Main beam of a plug-on wing panel, 902 mm long. Datum: the panel's root face, on the axis of the joiners.

- A joiner bar 11.6 mm thick and 21.6 mm high slides in 200 mm from the root, and another of that section 130 mm from the outer end.
- Closing ribs fill the panel's first and last 2 mm.
- Clear height between the skins at the outer end: 15 mm below the axis and 19 mm above; more towards the root.
- M5 screws from below enter the joiners at 100 and 837 mm. Panels may place the root screw 0.4 mm off, and the outer one 2 mm.
- Bending at 4 g: 116 N m where the root joiner ends.
- Catapult launch pulls the spar outward against the root screw with 1.8 kN.
- 100 a year.

The joiners slide inside, so the spar is a tube, and stock box tube costs least. I take 15 × 25 × 1.5 mm in 6061-T6. Inside it measures 12 × 22 mm, which leaves the joiners 0.2 mm on every side. A 30 mm high tube would touch the lower skin at the outer end.

Its section modulus is 673 mm³, with the outside corners rounded to 2 mm, so 116 N m gives 172 MPa against a yield of 240.

It is sawn to 893 mm and starts 3 mm from the root face, clear of both closing ribs. Two slots, 5.3 mm wide, are milled in the lower wall only.

- The outer slot is 9.3 mm long, so its screw starts even in a panel that is 2 mm out.
- The root slot is only 6.1 mm long, because its end holds the panel on at launch. There 1.8 kN bears on 5 × 1.5 mm with 240 MPa. That is right at the yield in tension, but under a pin so far from the tube's end this alloy yields only at about 380 MPa, so the wall holds with a factor of 1.6. The crests of the screw's thread can still mark it. A longer slot would let the panel slide further before it stops.

The part in build123d (millimetres):

```python
"""Inner spar. x runs outward from its root end, which lies 3 mm outward from the panel's root face; z points up."""

from build123d import *

TUBE_CORNER = 0.5  # the inside radius of extruded box tube
INNER_L = 902
SPAR_W = 15
SPAR_WALL = 1.5
INNER_SPAR_H = 25
INNER_SPAR_L = 893
SPAR_START = 3
JOINER_ARM = 200
TIP_JOINER_ARM = 130
WING_SCREWS = (JOINER_ARM / 2, INNER_L - TIP_JOINER_ARM / 2)  # thumb screws from below hold the inner spar on both joiners
WING_SCREW = 5
WING_FLOAT = 2  # each stands in a slot, and so starts in a panel that came out so much longer or shorter
ROOT_FLOAT = 0.4  # the spar's slot at the root is short, as its end holds the panel on when the launch swings the wing aft


def cut(*tools):
    add(list(tools), mode=Mode.SUBTRACT)


def prism(face, z0, z1):
    return Solid.extrude(Pos(0, 0, z0) * face, (0, 0, z1 - z0))


def box_tube(width, height, wall, length):
    """Extruded tube along x, with its corners' radii."""
    with BuildPart() as part:
        with BuildSketch(Plane.YZ):
            RectangleRounded(width, height, wall + TUBE_CORNER)
            RectangleRounded(width - 2 * wall, height - 2 * wall, TUBE_CORNER, mode=Mode.SUBTRACT)
        extrude(amount=length)
    return part.part


def wing_slot(x, width, play=WING_FLOAT):
    with BuildSketch() as slot, Locations((x, 0)):
        SlotCenterToCenter(2 * play, width)
    return slot.face()


def spar_slots():
    return [wing_slot(x - SPAR_START, WING_SCREW + 0.3, play) for x, play in zip(WING_SCREWS, (ROOT_FLOAT, WING_FLOAT))]


with BuildPart() as part:
    add(box_tube(SPAR_W, INNER_SPAR_H, SPAR_WALL, INNER_SPAR_L))
    cut(*(prism(slot, -INNER_SPAR_H, 0) for slot in spar_slots()))

result = part.part
```
